- Lies between the steel base plate of a clamped monitor arm and the desk top. It must protect the desk and stop the base slipping.
- Datum: the pole's axis. The plate runs from 22 mm behind it to 57 mm ahead and 44 mm to each side, with 5 mm corner radii.
- Three screw heads sit in countersinks, 13.8 mm across, in the plate's underside on a 9.5 mm radius about the datum. Service staff must reach them.
- An M10 thread in the plate, 32 mm ahead of the datum, can take a bolt from below through the desk.
- A plastic cover surrounds the plate. Its rim hangs 1 mm below the plate's underside and must stay off the desk.
- Clamp force: 1.5 kN. Indoor use.
- 100,000 a year.

The pad has to grip, spread 1.5 kN and keep the cover's rim off the desk. I use flat rubber, 2 mm thick, stuck to the plate: uncompressed, it leaves the rim 1 mm clear.

It takes the plate's full outline, 79 × 88 mm with 5 mm corners. After the holes about 5,870 mm² remains, so the clamp presses at 1,500 / 5,870 = 0.26 MPa on average.

The three countersinks lie within a 32.8 mm circle. One 34 mm hole opens them all to a key, and is simpler to cut than three. A 14 mm hole leaves 2 mm all round the M10 bolt. Between the two holes 8 mm of rubber remains, and behind the larger one 5 mm.

A steel-rule die cuts the outline and both holes from sheet; the round corners suit its bent blades.

CAD program (FreeCAD, mm):

```python
"""Desk pad."""

import FreeCAD as App
import Part
from FreeCAD import Vector

PAD_T = 2
PLATE_BACK, PLATE_FRONT, PLATE_W = -22, 57, 88
GROMMET_X, PAD_HOLES = 32, (34, 14)  # M10 for a bolt through the desk; the pad's holes at the pole's screws and at that bolt

result = Part.makeBox(PLATE_FRONT - PLATE_BACK, PLATE_W, PAD_T, Vector(PLATE_BACK, -PLATE_W / 2, 0))
result = result.makeFillet(5, [e for e in result.Edges if e.BoundBox.ZLength > PAD_T / 2])

for d, x in zip(PAD_HOLES, (0, GROMMET_X)):
    result = result.cut(Part.makeCylinder(d / 2, PAD_T, Vector(x, 0, 0)))

Part.show(result)
```
